A leak must be noticed before it reaches the battery. This small support holds a leak probe at the floor of a vehicle's clear tube, under the electronics tray.

- Tube: 101.6 mm bore. It slides past the support whenever the battery is changed.
- Tray: 2.5 mm thick, top face on the tube's axis. Each edge has a notch 3.4 mm long, cut in to 46 mm from the axis.
- Probe: 14 x 6 x 3 mm, one M2.5 hole in its middle. Its lower edge should be within 2 mm of the tube's floor.
- Motor and battery leads fill the space under the tray. Keep everything within 43 mm of the axis free.
- It must go on and off the tray without tools.
- Damp air, 0 to 40 °C.
- 200 a year.

The leads need the middle and the probe needs the floor, so the leg is a half ring that follows the tube's wall. It is laser cut from 3 mm acetal, which springs well and slides easily on the tube.

The outer radius is 50.2 mm, 0.6 mm short of the bore. The inner radius of 43.5 mm leaves the leads their space. The probe's hole lies 46.5 mm below the axis, which puts the probe's lower edge 1.3 mm above the floor.

The ring's ends pass up through the tray's notches, and shoulders inside them bear on the tray's underside. Above the tray, two hooks reach 0.8 mm over its edges with 0.25 mm of play. Their sloped tips spread the ring as it is pushed on, so it snaps in place without screws. The 3 mm thickness leaves 0.4 mm of play in the notch.

The model, in FreeCAD:

```python
"""Tray leg. A half ring that springs open as its two hooks ride over the tray's notches; its origin is on the tube's axis."""

import math

import FreeCAD as App
import Part
from FreeCAD import Vector

TRAY_T = 2.5
LEG_T = 3
LEG_R = 50.2
LEG_INNER_R = 43.5
NOTCH_X = 46
BARB = 0.8
HOOK = 4
HOOK_PLAY = 0.25
BOARD_HOLE_D = 2.7
PROBE_Z = -46.5

neck, barb = NOTCH_X + 0.1, NOTCH_X - BARB
bottom = -LEG_T / 2
inner_x = math.sqrt(LEG_INNER_R**2 - TRAY_T**2)
outer_x = math.sqrt(LEG_R**2 - HOOK**2)

hook = [(inner_x, -TRAY_T), (neck, -TRAY_T), (neck, HOOK_PLAY), (barb, HOOK_PLAY), (barb, 1.2), (neck + 1, HOOK), (outer_x, HOOK)]
right = [Vector(x, y, bottom) for x, y in hook]
left = [Vector(-x, y, bottom) for x, y in reversed(hook)]
outer = Part.Arc(right[-1], Vector(0, -LEG_R, bottom), left[0]).toShape()
inner = Part.Arc(left[-1], Vector(0, -LEG_INNER_R, bottom), right[0]).toShape()
profile = Part.Wire([*Part.makePolygon(right).Edges, outer, *Part.makePolygon(left).Edges, inner])

leg = Part.Face(profile).extrude(Vector(0, 0, LEG_T))
leg = leg.cut(Part.makeCylinder(BOARD_HOLE_D / 2, LEG_T + 2, Vector(0, PROBE_Z, bottom - 1)))

result = leg
Part.show(result)
```
